The carriage of a pipetting robot pulls itself along a fixed toothed bar. This is that bar; 200 are needed a year.

Datum: left end of its seat, at the foot of a 1 mm high shoulder that runs along the seat's rear edge.
- Seat: 484 long, 9 deep. M2.5 threads at 32, 120, 208, 296, 384 and 472 mm, 5.3 mm in front of the shoulder.
- The bar's left end takes an M3x6 pan head screw, 5.3 mm in front of the shoulder and 6 mm above the seat.
- Pinion: module 0.7, 18 teeth, 20°, on an upright axis 5.6 mm behind the shoulder. Its teeth stand 2 to 12 mm above the seat. It travels from 41 to 461 mm.
- A moving plate passes 9.5 mm in front of the shoulder, and a moving sleeve 16 mm above the seat. Two screw heads, one above the other, stand 3 mm out of the plate's rear face; the lower one passes 14.2 mm above the seat.
- Tooth force: 55 N at a stall.
- The teeth run open, near splashes of buffer.

The teeth are exposed to buffer, so I choose 303 stainless, which also cuts well. Drawn bar of 9 x 12 mm fills the seat and covers the pinion's full 10 mm face. It is sawn to 484 mm and drilled, its teeth are milled with a rack cutter, and it is passivated.

Strength isn't the issue: 55 N / (10 x 0.7 x 0.48) = 16 N/mm² at the tooth root. Mesh is. The tooth tips lie against the shoulder, which puts the pitch line 0.7 mm in front of it, exactly 6.3 mm from the pinion's axis. The gaps are cut 0.05 mm wider than nominal for backlash.

Six M2.5 screws go down through the bar. Their heads sink into 5 mm counterbores, so nothing stands above the top face. On the screw line 1.2 mm of metal remains between each counterbore and the tooth roots, and as much at the front. The left end has a tapped M3 hole.

The part in FreeCAD (millimetres):

```python
"""Rack, drawn in its place in the robot: the brief's datum is at (63.5, 6, 235), with +x to the front, +y to the right and z up."""

import math
import FreeCAD as App
import Part
from FreeCAD import Vector

Y, Z = Vector(0, 1, 0), Vector(0, 0, 1)
PITCH = {2.5: 0.45, 3: 0.5, 4: 0.7, 5: 0.8, 6: 1}
TAP_DRILL = {2.5: 2.05, 3: 2.5, 4: 3.3, 5: 4.2, 6: 5}
CLEARANCE = {2.5: 2.9, 3: 3.4, 4: 4.5, 5: 5.5}
COUNTERBORE = {2.5: 5, 3: 6, 4: 8, 5: 9.5}
MAIN_Z = (24, 231)
STRIP_X, STRIP_Y, STRIP_Z = (50, 72.5), (6, 490), (MAIN_Z[1], MAIN_Z[1] + 5)
RACK_REBATE = 1
MODULE = 0.7
BACKLASH = 0.05
RACK_X, RACK_Z = (63.5, STRIP_X[1]), (STRIP_Z[1] - RACK_REBATE, STRIP_Z[1] - RACK_REBATE + 12)
RACK_LINE = RACK_X[0] + MODULE
Z_AXIS = (102, 100)


class Fixing:
    """Screws of one size: their seats, the way their heads look, and the grip before the thread begins."""

    def __init__(self, d, length, grip, way, seats):
        self.d = d
        self.grip = grip
        self.way = way
        self.seats = seats
        self.mouths = [seat - way * grip for seat in seats]
        self.depth = length - grip + 1.5 * PITCH[d]


RACK_FIX = Fixing(2.5, 12, 8.5, Z, [Vector(RACK_X[1] - 3.7, y, RACK_Z[0] + 8.5) for y in range(38, 479, 88)])
RACK_END_FIX = Fixing(3, 6, 0, Y * -1, [Vector(RACK_X[1] - 3.7, STRIP_Y[0], sum(RACK_Z) / 2)])


def bored(shape, points, way, d, depth):
    return shape.cut([Part.makeCylinder(d / 2, depth, p, way) for p in points])


def drilled(shape, points, way, d, depth):
    """Blind holes that end in a drill's point of 140 degrees."""
    shape = bored(shape, points, way, d, depth)
    point_length = d / 2 * math.tan(math.radians(20))
    return shape.cut([Part.makeCone(d / 2, 0, point_length, p + way * depth, way) for p in points])


def tapped(shape, fix):
    way = fix.way * -1
    shape = bored(shape, fix.mouths, way, fix.d, fix.depth)
    return drilled(shape, fix.mouths, way, TAP_DRILL[fix.d], fix.depth + 2 * PITCH[fix.d])


def cleared(shape, fix, sunk):
    """Clearance holes, counterbored so far above the seat."""
    shape = bored(shape, fix.seats, fix.way * -1, CLEARANCE[fix.d], fix.grip)
    return bored(shape, fix.seats, fix.way, COUNTERBORE[fix.d], sunk)


TOOTH_PITCH = math.pi * MODULE
RACK_GAPS = [y for y in (Z_AXIS[1] + k * TOOTH_PITCH for k in range(-50, 200)) if STRIP_Y[0] + 2 < y < STRIP_Y[1] - 2]

slope, half = math.tan(math.radians(20)), TOOTH_PITCH / 4 + BACKLASH / 2
tip, root = half + MODULE * slope, half - 1.25 * MODULE * slope
floor = RACK_LINE + 1.25 * MODULE
gaps = [c for y in RACK_GAPS for c in ((RACK_X[0], y - tip), (floor, y - root), (floor, y + root), (RACK_X[0], y + tip))]

corners = [
    (RACK_X[1], STRIP_Y[0]),
    (RACK_X[0], STRIP_Y[0]),
    *gaps,
    (RACK_X[0], STRIP_Y[1]),
    (RACK_X[1], STRIP_Y[1]),
]
outline = Part.makePolygon([Vector(x, y, RACK_Z[0]) for x, y in corners + corners[:1]])
rack = Part.Face(outline).extrude(Vector(0, 0, RACK_Z[1] - RACK_Z[0]))
rack = cleared(rack, RACK_FIX, sunk=4)
rack = tapped(rack, RACK_END_FIX)

result = rack
Part.show(result)
```
